At the bottom of a two-arm picking robot this part holds the gripper: an ISO 9409-1-40-4-M6 face looking down, 3 kg lifted at 5 g, or 180 N. Midway between its two pivots, which lie 67.5 mm to either side, is the datum; in each pivot a forearm's eye, 36 wide and 20 in radius, swings from near level to upright between a 20 x 37 x 9 bearing in front and a 20 x 32 x 7 one behind, both starting 23 from the middle plane, and each bearing is covered by a ring, 55 across, with five M4 screws on a 45 circle; the rear ring is 3 thick, the front one 2.85 and hollowed 0.85 deep over its bearing, which it clamps. Levelling rods pull on both outer faces at (26, 37.5), on sleeves with 7.96 mm pilots, 3 long, and M6 bolts that reach 21.6 in to a nut; 150 are made a year, and every gram is accelerated.

Four bearing seats must line up in pairs, so the carrier is one piece of 6061, milled from a block. Each pair is bored from the front in one setting: 32 mm right through, then 37 down to a 2 mm shoulder that locates the front bearing.

The cheeks are 13 mm thick and 42 apart, which leaves 3 mm beside each eye. The floor between them stops 42 mm from the middle on either side, so that the forearms can swing through.

The tool face lies 29 below the pivots, level with the bosses' undersides; a short drop keeps the gripper's tilting moment small. The floor there is 11 thick, which gives the M6 threads 1.8 diameters. A pad 74 wide stands out 11 mm beyond each cheek.

A horn on each cheek carries the rods' pivot, its nut inside the cheek. A window through both cheeks saves mass.

The model, in FreeCAD:

```python
"""Tool carrier."""

import FreeCAD as App
import Part
from FreeCAD import Vector
from math import acos, atan2, cos, degrees, hypot, radians, sin


def polar(radius, angle, centre=(0, 0)):
    return centre[0] + radius * cos(radians(angle)), centre[1] + radius * sin(radians(angle))


def circle_of(count, radius, start=0):
    return [polar(radius, start + 360 * k / count) for k in range(count)]


def both_sides(*points):
    return [(side * x, y) for x, y in points for side in (-1, 1)]


CARRIER_X = 67.5
LEG_IN = (93.5, 37.5)
LEAD = 0.5
PITCH = {3: 0.5, 4: 0.7, 5: 0.8, 6: 1, 12: 1.75, 20: 1, 25: 1.5}
DOWEL_D = 6
CLIP_HOLE_D, CLIP_HOLE_DEPTH = 3.3, 8  # for the user's hose clips
BEARING, FLOAT_BEARING = (20, 37, 9), (20, 32, 7)  # 61904 and 61804
BOSS_R, CHEEK_OUT, CHEEK_IN, SHOULDER_T = 29, 34, 21, 2
RING_D = 55
RING_T = 3
RING_PLAY = 0.2
RING_HOLES = circle_of(5, 22.5, 90)
RING_THREAD, RING_CORE = 8.1, 9.2  # blind, with a flat bottom
BEARING_IN = CHEEK_IN + SHOULDER_T
FORK_R = 9.5
BUSH_BORE = 8
PIVOTS = both_sides((CARRIER_X, 0))
HORN, HORN_R = (LEG_IN[0] - CARRIER_X, LEG_IN[1]), 11
CARRIER_ARCS = [(*PIVOTS[0], BOSS_R), (*PIVOTS[1], BOSS_R), (58.5, 54.5, -25.5), (*HORN, HORN_R), (4.5, 53, -15), (-38.5, 68.5, -45)]
WINDOW_ARCS = [(-14, 3.5, 9), (29.5, 3.5, 9), (32, 13, 8.5), (21.5, 6, 20)]
CARRIER_CLIP_HOLES = both_sides((31, -15))
PAD_W, PAD_T, PAD_HALF, PAD_FILLET = 74, 7, 45, 4
FLOOR_T, FLOOR_HALF = 11, 42
TOOL_BORE_D, TOOL_HOLES, TOOL_DOWEL = 25, circle_of(4, 20, 45), (20, 0)  # holes and centring bore of ISO 9409-1-40-4-M6


def hole(diameter, depth, mouth, inward):
    return Part.makeCylinder(diameter / 2, depth, mouth, inward)


def seat(diameter, depth, mouth, inward, lead=LEAD):
    """A bore with a lead-in."""
    cone = Part.makeCone(diameter / 2 + lead, diameter / 2, lead, mouth, inward)
    return hole(diameter, depth, mouth, inward).fuse(cone)


def tangent_outline(arcs):
    """Arcs (x, y, radius), anticlockwise, joined by their tangents. Radius 0 is a corner."""
    normals = []
    for (x0, y0, r0), (x1, y1, r1) in zip(arcs, arcs[1:] + arcs[:1]):
        normals.append(degrees(atan2(y1 - y0, x1 - x0) - acos((r0 - r1) / hypot(x1 - x0, y1 - y0))))
    edges = []
    for k, (x, y, r) in enumerate(arcs):
        start, end = normals[k - 1], normals[k]
        sweep = (end - start) % 360 if r > 0 else -((start - end) % 360)
        if r:
            points = [Vector(*polar(r, start + sweep * part, (x, y)), 0) for part in (0, 0.5, 1)]
            edges.append(Part.Arc(*points).toShape())
        *after, r_after = arcs[(k + 1) % len(arcs)]
        line = Part.LineSegment(Vector(*polar(r, end, (x, y)), 0), Vector(*polar(r_after, end, after), 0))
        edges.append(line.toShape())
    return Part.Face(Part.Wire(edges))


def across_cheeks(outline):
    return outline.translated(Vector(0, 0, -CHEEK_OUT)).extrude(Vector(0, 0, 2 * CHEEK_OUT))


def up_from_underside(plan, height):
    underside = App.Placement(Vector(0, -BOSS_R, 0), App.Rotation(Vector(1, 0, 0), 90))
    return plan.transformed(underside.toMatrix()).extrude(Vector(0, height, 0))


def bearing_seats(centres):
    """Both seats are bored in line from +z: the floating one right through, the locating one down to its shoulder.
    Each cheek has a recess and five threads for its ring."""
    tools = []
    for side in (1, -1):
        inward = Vector(0, 0, -side)
        for x, y in centres:
            tools.append(hole(RING_D + RING_PLAY, RING_T, Vector(x, y, side * CHEEK_OUT), inward))
            recess = Vector(x, y, side * (CHEEK_OUT - RING_T))
            tools.append(seat(FLOAT_BEARING[1], CHEEK_OUT, recess, inward))
            if side == 1:
                tools.append(seat(BEARING[1], CHEEK_OUT - RING_T - BEARING_IN, recess, inward))
            for dx, dy in RING_HOLES:
                mouth = recess + Vector(dx, dy, 0)
                tools.append(hole(4, RING_THREAD, mouth, inward))
                tools.append(hole(4 - PITCH[4], RING_CORE, mouth, inward))
    return tools


def pad_plan():
    """The tool face seen from above."""
    x, r = PAD_W / 2, PAD_FILLET
    half = [
        (x + 2 * r, -CHEEK_OUT, 0),
        (x + 2 * r, CHEEK_OUT, 0),
        (x + r, CHEEK_OUT + r, -r),
        (x, PAD_HALF, 0),
        (-x, PAD_HALF, 0),
        (-x - r, CHEEK_OUT + r, -r),
    ]
    return tangent_outline(half + [(-px, -py, pr) for px, py, pr in half])


def carrier_forks():
    """Where the forearms pass between the cheeks, seen from above."""
    forks = []
    for x, _ in both_sides((FLOOR_HALF + CARRIER_X / 2 + FORK_R, 0)):
        dx, dy = CARRIER_X / 2, CHEEK_IN - FORK_R
        corners = [(x - dx, -dy), (x + dx, -dy), (x + dx, dy), (x - dx, dy)]
        forks.append(tangent_outline([(*corner, FORK_R) for corner in corners]))
    return forks


carrier = across_cheeks(tangent_outline(CARRIER_ARCS))
carrier = carrier.fuse(up_from_underside(pad_plan(), PAD_T)).removeSplitter()

tools = [across_cheeks(tangent_outline(WINDOW_ARCS))]
tools.append(Part.makeBox(4 * CARRIER_X, 3 * BOSS_R, 2 * CHEEK_IN, Vector(-2 * CARRIER_X, FLOOR_T - BOSS_R, -CHEEK_IN)))
tools += [up_from_underside(fork, FLOOR_T) for fork in carrier_forks()]
tools += bearing_seats(PIVOTS)
for side in (1, -1):
    inward = Vector(0, 0, -side)
    tools.append(seat(BUSH_BORE, CHEEK_OUT, Vector(*HORN, side * CHEEK_OUT), inward))
    for x, y in CARRIER_CLIP_HOLES:
        tools.append(hole(CLIP_HOLE_D, CLIP_HOLE_DEPTH, Vector(x, y, side * CHEEK_OUT), inward))

up = Vector(0, 1, 0)
tools.append(seat(TOOL_BORE_D, FLOOR_T, Vector(0, -BOSS_R, 0), up))
for x, z in TOOL_HOLES:
    tools.append(hole(6, FLOOR_T, Vector(x, -BOSS_R, z), up))
tools.append(hole(DOWEL_D, FLOOR_T, Vector(TOOL_DOWEL[0], -BOSS_R, TOOL_DOWEL[1]), up))

for tool in tools:
    carrier = carrier.cut(tool)

result = carrier.removeSplitter()
Part.show(result)
```
